- A guitar's top, 3 mm plywood, has a 100 mm soundhole. One of these stiffens the top on each side of it, so two a guitar and 40,000 a year.
- Datum: tail end and middle line of the body; the hole's centre is 335 mm from the tail.
- It lies parallel to the middle line, on an underside that is straight lengthwise and arched across to a 9 m radius.
- Head end: a brace square across, its face 391.5 mm from the tail.
- Tail end: a brace 8 mm wide, leaving the middle line at 250 mm from the tail and running headward at 49 degrees to it.
- The player can see the hole's edge, so nothing may show inside it.

The strip bridges the bay beside the hole, where the string pull has to pass through narrower wood. A flat piece of spruce, 12 mm wide and 3 mm thick, doubles the top's thickness there and is light.

It lies with its inner edge 51 mm from the middle line, 1 mm back from the hole, so nothing of it shows inside the hole's edge from straight in front; a slanting look under the top can still meet its side. That leaves room for 85 mm between the two braces, with small gaps so that it drops in without fitting.

The head end is cut square. The tail end is mitred 41 degrees, to lie along the slanting brace. Over 12 mm the top's arch amounts to 0.002 mm, so the glue face stays flat. Both faces are then alike, and the same sawn piece turned over serves the other side of the hole.

The model, in CadQuery:

```python
"""Soundhole brace, as it lies on the treble side. The origin is the middle of its head end, on the glue face; X runs tailward, Y toward the body's middle line, Z into the body."""

import cadquery as cq
from math import cos, radians, tan

HOLE_D = 100  # its rosette is a printed transfer
BRACE_W, BUTT_GAP = 8, 0.3
X_Y = 250
X_ANGLE = 49
CROSS_Y = 398
CROSS_W = 13
SLAT_T, RING_W = 3, 12  # braces round the soundhole


def make_slat(length, width, mitres=(0, 0)):
    """A flat brace along X from 0, with its ends mitred."""
    a, b = (width / 2 * tan(radians(m)) for m in mitres)
    return (
        cq.Workplane("XY")
        .polyline([(-a, -width / 2), (length - b, -width / 2), (length + b, width / 2), (a, width / 2)])
        .close()
        .extrude(SLAT_T)
    )


def inside_x(y):
    """Half the free width between the X's arms at y."""
    return abs(y - X_Y) * tan(radians(X_ANGLE)) - (BRACE_W / 2 + BUTT_GAP) / cos(radians(X_ANGLE))


RING_R = HOLE_D / 2 + RING_W / 2 + 1
RING_TOP = CROSS_Y - CROSS_W / 2 - BUTT_GAP
RING_L = int(RING_TOP - X_Y - (RING_R - inside_x(X_Y)) / tan(radians(X_ANGLE)))

result = make_slat(RING_L, RING_W, (0, 90 - X_ANGLE))
```
